This part closes a lifting column and holds the motor that turns its screw, by a 102 mm GT2 belt on two 16-tooth pulleys, 15 mm high, with set screws 11.5 mm up. The datum is the screw's axis at the column's top, x right, y back, in mm. The column spans x -13 to 9, y -36 to 14, with M3 threads at x -10.5, y -31.8 and 9.8. A NEMA 14 motor, 35.2 square, hangs in a cover of 1.2 mm sheet spanning x -54 to -13 and y -36 to 15.2, whose rear wall runs on behind the column to x 8.5. The screw's end runs in a 5 x 9 x 3 bearing and pushes up with 120 N at most. A 2.5 mm lid ends 24 above the column, with M3 screws at (-48, -31.5) and (2, -22). A cable hanger takes two M3 screws at the rear, x -47.5 and -40.5, 14 up. 100 a year.

Bearing seat and motor face keep the two pulleys' shafts parallel, so both are milled in one set-up from one piece of 6061. The belt's pocket is cut from the other side.

The belt fixes the centres at 35 mm: 2 x 35 + 16 x 2 = 102. Straight beside the screw, the motor would stand 17.6 mm behind its axis, 3.6 mm too far. Turned forward by 16° it fits the cover's depth.

The cap is 63 x 50 x 21.5 mm with a 5 mm floor. The bearing sits 3 mm deep from below, and a 7.5 mm hole leaves a 2 mm shoulder that takes the screw's push on the outer ring.

The motor's holes are slots with 0.6 mm either way, to tension the belt. Two 3.4 mm holes in the rear wall let a key reach the pulleys' set screws, so belt and pulleys can go in together. The pocket gives way round the rear column screw's head.

CAD program (CadQuery, mm):

```python
"""Tower cap. The brief's datum, the screw's axis at the column's top, lies at (36, 36, 192) here."""

from math import cos, radians, sin
import cadquery as cq

PITCH = {3: 0.5}
CLEARANCE = {3: 3.4}
COUNTERBORE = {3: 6}
PRESS = 0.01  # a bearing's seat, N7, is so much under size
LEAD_IN = 0.4  # at the mouth of the bearing's seat

NEMA_14 = (35.2, 26)
PILOT_D = 22
BEARING_MR95 = (5, 9, 3)
SHELF_T = 2
COLUMN_X, COLUMN_D, COLUMN_Z, COLUMN_WALL = (23, 45), 50, (-12, 192), 5
HOUSING_LEFT = -18
TOWER_TOP = 216
LID_T = 2.5
CAP_FLOOR = 5
Z_AXIS = (36, 36)
BELT_CENTRES = 35
BELT_ANGLE = 16
Z_MOTOR = (Z_AXIS[0] - BELT_CENTRES * cos(radians(BELT_ANGLE)), Z_AXIS[1] - BELT_CENTRES * sin(radians(BELT_ANGLE)))
PULLEY_Z, PULLEY_SCREW_Z = COLUMN_Z[1] + CAP_FLOOR + 0.7, 11.5
BELT_TAKE_UP = 0.6
HANGER_X = (-16, 0)
HANGER_Z = (COLUMN_Z[1] + 1, 211)
COLUMN_END_HOLES = (COLUMN_X[0] + COLUMN_WALL / 2, (4.2, COLUMN_D - 4.2))
TOWER_CAP_SCREWS = [(COLUMN_END_HOLES[0], v) for v in COLUMN_END_HOLES[1]]
LID_SCREWS = [(-12, 4.5), (38, 14)]
HANGER_SCREWS = [(sum(HANGER_X) / 2 + dx, HANGER_Z[1] - 5) for dx in (-3.5, 3.5)]

z, (x, y) = (COLUMN_Z[1], TOWER_TOP - LID_T), Z_MOTOR
floor = z[0] + CAP_FLOOR

cap = (
    cq.Workplane("XY", origin=(HOUSING_LEFT, 0, z[0]))
    .box(COLUMN_X[1] - HOUSING_LEFT, COLUMN_D, z[1] - z[0], centered=False)
    .edges("|Z")
    .fillet(1)
)

# room for the belt
corners = [
    (x - 17.2, y - 17.2, 3.5),
    (x + 17.2, y - 17.2, 3.5),
    (x + 17.2, y - 4, 2),
    (Z_AXIS[0] + 7, y - 4, 3.5),
    (Z_AXIS[0] + 7, Z_AXIS[1] + 7.6, 3.5),
    (x - 17.2, Z_AXIS[1] + 7.6, 3.5),
]
pocket = (
    cq.Workplane("XY", origin=(0, 0, floor))
    .polyline([(u, v) for u, v, _ in corners])
    .close()
    .extrude(z[1] - floor)
)
for u, v, r in corners:
    pocket = pocket.edges(cq.selectors.NearestToPointSelector((u, v, (floor + z[1]) / 2))).fillet(r)
cap = cap.cut(pocket)

# and for the rear screw's head
head_room = (
    cq.Workplane("XY", origin=(COLUMN_END_HOLES[0] - 3.3, Z_AXIS[1], floor))
    .box(6.6, COLUMN_END_HOLES[1][1] + 3 - Z_AXIS[1], z[1] - floor, centered=False)
    .edges("|Z")
    .fillet(3.2)
)
cap = cap.cut(head_room)

# NEMA 14; the motor slides to tension the belt
motor = cq.Workplane("XY", origin=(x, y, floor))
pilot_d = PILOT_D + 0.1
cap = cap.cut(motor.slot2D(pilot_d + 2 * BELT_TAKE_UP, pilot_d, BELT_ANGLE).extrude(-CAP_FLOOR))
cap = cap.cut(
    motor.rarray(NEMA_14[1], NEMA_14[1], 2, 2)
    .slot2D(CLEARANCE[3] + 2 * BELT_TAKE_UP, CLEARANCE[3], BELT_ANGLE)
    .extrude(-CAP_FLOOR)
)

# the bearing's seat, from below, and the screw's bore
seat_r = (BEARING_MR95[1] - PRESS) / 2
bearing_seat = (
    cq.Workplane("XZ", origin=(*Z_AXIS, z[0]))
    .polyline([
        (0, 0),
        (seat_r + LEAD_IN, 0),
        (seat_r, LEAD_IN),
        (seat_r, BEARING_MR95[2]),
        (7.5 / 2, BEARING_MR95[2]),
        (7.5 / 2, CAP_FLOOR),
        (0, CAP_FLOOR),
    ])
    .close()
    .revolve(360, (0, 0, 0), (0, 1, 0))
)
cap = cap.cut(bearing_seat)

# vents the belt's pocket
cap = cap.cut(cq.Workplane("XZ").center(28.5, 207).circle(2.5 / 2).extrude(-y))

# a key reaches each pulley's set screw from the rear
cap = cap.cut(
    cq.Workplane("XZ", origin=(0, Z_AXIS[1] + 6, 0))
    .pushPoints([(axis[0], PULLEY_Z + PULLEY_SCREW_Z) for axis in (Z_MOTOR, Z_AXIS)])
    .circle(CLEARANCE[3] / 2)
    .extrude(-COLUMN_D)
)

# clearance holes for the cap's screws, the front one counterbored
seats = cq.Workplane("XY", origin=(0, 0, floor))
cap = cap.cut(seats.pushPoints(TOWER_CAP_SCREWS).circle(CLEARANCE[3] / 2).extrude(-12))
cap = cap.cut(seats.pushPoints(TOWER_CAP_SCREWS[:1]).circle(COUNTERBORE[3] / 2).extrude(20))

# tapped holes at the major diameter, the lid's with the tap's run-out past the tip
cap = cap.cut(
    cq.Workplane("XY", origin=(0, 0, TOWER_TOP))
    .pushPoints(LID_SCREWS)
    .circle(3 / 2)
    .extrude(-(8 + 3.5 * PITCH[3]))
)
cap = cap.cut(
    cq.Workplane("XZ", origin=(0, COLUMN_D + SHELF_T, 0))
    .pushPoints(HANGER_SCREWS)
    .circle(3 / 2)
    .extrude(10)
)

result = cap
```
